Under the deck of a dusty workshop's rail cart, this enclosure holds the mains and control gear; 20 are needed a year. It hangs from the deck round a 340 x 260 mm hatch, its only access, and must keep dust out. Datum is the hatch's centre, x across and y along. Two 7.5 mm high device rails, 336 mm long, lie at y = ±62, each held by M5 screws at x = ±160; the deepest device stands 114 mm above its rail. Eleven leads leave through M16 glands, eight toward +y and three toward -y. On both sides three of them run straight at x = -16, 18 and 52. The supply enters from +y through an M40 gland at x = -140. All leads lie 85 mm below the deck. The pan may hang 200 mm down.

Twenty a year don't pay for a drawing die, so I laser-cut 2.66 mm DC01 sheet and fold it into an open pan. Its corners and its rim are then welded shut, so only the hatch, the glands and the four rail screws need sealing. This gauge also welds to a heavy deck without burning through easily.

The pan is 360 x 280 mm, 10 mm larger than the hatch on each side. Sheet, rail and deepest device add up to 124.2 mm, so 130 mm of depth leaves 5.8 mm below the deck.

The gland holes lie 45 mm above the underside of the floor, and so 85 mm below the deck. The M16 holes are 34 mm apart, so nuts 28 mm across corners can be turned. A 40.5 mm hole takes the supply. Four 6.4 mm holes in the floor take clinch nuts for the rails.

The part in OpenSCAD (millimetres):

```openscad
// Lower control box. Its corners and its rim are welded shut under the deck's hatch.

$fn = 96;

T3 = 2.66;
CLEAR_16 = 16.5;  // clearance hole
CORNER_GAP = 0.3;
LOWER_BOX = [360, 280, 130];
LOWER_ROWS = [62, -62];
LOWER_RAIL_L = 336;
RAIL_SCREW_IN = 8;
// from the lower box's back, and along its wall
GLAND_Z = 45;
SUPPLY_X = -140;
SUPPLY_HOLE = 40.5;
GLAND_XS = [for (k = [0:7]) -84 + 34 * k];
LANE_XS = [for (k = [2:4]) GLAND_XS[k]];  // the leads that run straight, on both sides
CLINCH_HOLE = 6.4;
eps = 0.01;

// A filled trough with its bottom on y = 0 and both lower corners rounded.
module trough(width, high, r) {
    hull() {
        for (side = [-1, 1])
            translate([side * (width / 2 - r), r]) circle(r);
        translate([-width / 2, high - 1]) square([width, 1]);
    }
}

// The section of a sheet that is bent square, with an inside radius of t, at both lower corners.
module bent_strip(width, high, t) {
    difference() {
        trough(width, high, 2 * t);
        translate([0, t]) trough(width - 2 * t, high, t);
    }
}

// A pan with its back on z = 0 and welded corners.
module sheet_box(size, t) {
    length = size[0];
    width = size[1];
    depth = size[2];
    bend = 2 * t;
    corner = 2 * (t + CORNER_GAP);

    rotate([90, 0, 0])
        linear_extrude(width - 2 * bend, center = true)
            bent_strip(length, depth, t);
    rotate([90, 0, 90])
        linear_extrude(length - 2 * bend, center = true)
            bent_strip(width, depth, t);

    // the walls close the corners
    for (y = [-width / 2, width / 2 - t])
        translate([-(length - corner) / 2, y, bend])
            cube([length - corner, t, depth - bend]);
    for (x = [-length / 2, length / 2 - t])
        translate([x, -(width - corner) / 2, bend])
            cube([t, width - corner, depth - bend]);
}

module rail_screws(length, rows) {
    for (y = rows, side = [-1, 1])
        translate([side * (length / 2 - RAIL_SCREW_IN), y, -eps])
            cylinder(h = T3 + 2 * eps, d = CLINCH_HOLE);
}

module wall_hole(side, x, z, d) {
    translate([x, side * (LOWER_BOX[1] - T3) / 2, z])
        rotate([90, 0, 0])
            cylinder(h = T3 + 2 * eps, d = d, center = true);
}

difference() {
    sheet_box(LOWER_BOX, T3);
    rail_screws(LOWER_RAIL_L, LOWER_ROWS);
    for (x = GLAND_XS) wall_hole(1, x, GLAND_Z, CLEAR_16);
    for (x = LANE_XS) wall_hole(-1, x, GLAND_Z, CLEAR_16);
    wall_hole(1, SUPPLY_X, GLAND_Z, SUPPLY_HOLE);
}
```
